A robot finger's middle joint is bent by a rigid link between two hardened 2.5 mm dowels, 31.4 mm apart. It moves in a slot 2.8 mm wide and carries up to 260 N, in either direction, when the servo stalls. With the finger open, the line between the two pins passes 3.4 mm from the axis of a 3 mm pivot, at a point 3.4 mm along from the first pin. The eyes turn slowly, in grease, and play in them shows at the fingertip. Make 4,000 a year.

Eyes that run straight on hardened pins need a hard material, so I use hardened spring-steel strip. The outline is laser-cut, and the eyes are drilled and reamed to 2.53 mm, which leaves 0.03 mm of play.

The strip is 2.5 mm thick, as much as the 2.8 mm slot sensibly allows, because thickness is what spreads the load in the eyes: 260 N on 2.3 x 2.5 mm is 45 MPa. The shank is 3 mm wide. Half of that and the pivot's radius take 3.0 of the 3.4 mm, so 0.4 mm is left when the finger is open, and a wider bar would soon rub. The eyes widen to 4.4 mm and blend into the shank with 1.5 mm radii. Their net section of 4.7 mm² carries 56 MPa, far below what the steel bears.

CAD program (build123d, mm):

```python
"""First link."""

import cmath
import math
from build123d import *

PIN_D = 2.5
RUN = 0.03
LEAD_IN = 0.3
EYE_LEAD_IN = 0.1
PIN_EYE = PIN_D + RUN
FIRST_LINK_L = 31.4
LINK_T = 2.5
LINK_W = 3
LINK_EYE = 2.2


def belt(circles):
    """The face inside a belt laid anticlockwise round corners (u, v) and circles (u, v, r); a negative r is a hollow."""
    circles = [(complex(*c[:2]), c[2] if len(c) > 2 else 0) for c in circles]
    runs = []
    for (a, ra), (b, rb) in zip(circles, circles[1:] + circles[:1]):
        out = cmath.rect(1, cmath.phase(b - a) - math.acos((ra - rb) / abs(b - a)))
        runs.append((a + ra * out, b + rb * out))
    edges = []
    for (a, b), (c, _) in zip(runs, runs[1:] + runs[:1]):
        a, b, c = (Vector(p.real, p.imag) for p in (a, b, c))
        edges.append(Edge.make_line(a, b))
        if (c - b).length > 1e-6:
            edges.append(Edge.make_tangent_arc(b, b - a, c))
    return Face(Wire(edges))


def turned(profile, origin=(0, 0, 0), way=(0, 0, 1), mode=Mode.ADD):
    """Revolves a profile (diameter, distance along the way) about an axis."""
    plane = Plane(origin, z_dir=way)
    face = Face(Wire.make_polygon([plane.from_local_coords((d / 2, 0, h)) for d, h in profile]))
    return revolve(face, Axis(origin, way), mode=mode)


def bore(origin, way, d, start, end, lead=LEAD_IN):
    """A through hole with a lead-in at both mouths."""
    turned([(0, start), (d + 2 * lead, start), (d, start + lead), (d, end - lead), (d + 2 * lead, end), (0, end)], origin, way, Mode.SUBTRACT)


length = FIRST_LINK_L
thickness = LINK_T
width = LINK_W
knee = None

back, off, knee_width = knee or (length / 2, 0, width)
with BuildPart() as link:
    with BuildSketch() as outline:
        for x in (0, length):
            add(belt([(x, 0, width / 2), (length - back, off, knee_width / 2)]))
        with Locations((0, 0), (length, 0)):
            Circle(LINK_EYE)
        necks = [v for v in outline.vertices() if abs(v.Y) > 0.1 and min(abs(v.X), abs(v.X - length)) < LINK_EYE]
        fillet(necks, 1.5)
    extrude(amount=thickness / 2, both=True)
    for x in (0, length):
        bore((x, 0, 0), (0, 0, 1), PIN_EYE, -thickness / 2, thickness / 2, EYE_LEAD_IN)

result = link.part
```
